A robot's gripper stands on four slim posts. This part ties them to the two side plates of the forearm.

- Datum: a point on the gripper's centre line, x toward the jaws.
- The side plates are 24 mm apart inside and 25 mm high here. M2.5 screws come through each at x = 2 and 14, on the centre line.
- The posts begin at x = 18. They stand 16 mm apart sideways and 17 mm apart in height, and have M2.5 threads 6 mm deep in their ends.
- M2.5 × 25 screws are in stock, and can be reached from behind before the plates go on.
- The gripper and its load bend the joint with 0.35 N m in any direction.
- Weight here costs lifting capacity.
- 5 a year; indoors.

Screws enter from two directions, square to each other, so a solid block is simpler than anything folded. It is milled from 6061-T6, standing on end, and its side holes are drilled and tapped in a jig.

The block is 24 mm wide, to fill the gap between the plates, and 25 mm high like them. It runs from x = −2 to 18. At 20 mm long it lets a 25 mm screw reach 5 mm into a post.

The bending of 0.35 N m is worst across a diagonal, where one post alone pulls against the opposite one, 23.3 mm away: 0.35 / 0.0233 = 15 N, which is little for an M2.5 screw. The four long holes are 2.9 mm and keep 2.5 mm of wall to the block's sides.

A 10 mm bore along the centre takes out weight where no screw needs metal. The side threads cross it and still have 7 mm of depth on each side.

The model, in build123d:

```python
"""Wrist block."""

from build123d import *

THREAD = 2.5
CLEAR = 2.9
LUG_T = 24
WRIST = (-2, 18)
WRIST_H, WRIST_BORE = 25, 10
WRIST_SCREWS = (2, 14)
POST_PITCH = (16, 17)
CUT = Mode.SUBTRACT
POSTS = [(y * POST_PITCH[0] / 2, z * POST_PITCH[1] / 2) for y in (-1, 1) for z in (-1, 1)]

with BuildPart() as block:
    with BuildSketch(Plane.YZ.offset(WRIST[0])):
        RectangleRounded(LUG_T, WRIST_H, 2)
        Circle(WRIST_BORE / 2, mode=CUT)  # lightens it
        with Locations(*POSTS):
            Circle(CLEAR / 2, mode=CUT)
    extrude(amount=WRIST[1] - WRIST[0])
    with Locations(Plane.XZ), Locations(*[(along, 0) for along in WRIST_SCREWS]):
        Hole(THREAD / 2)

result = block.part
```
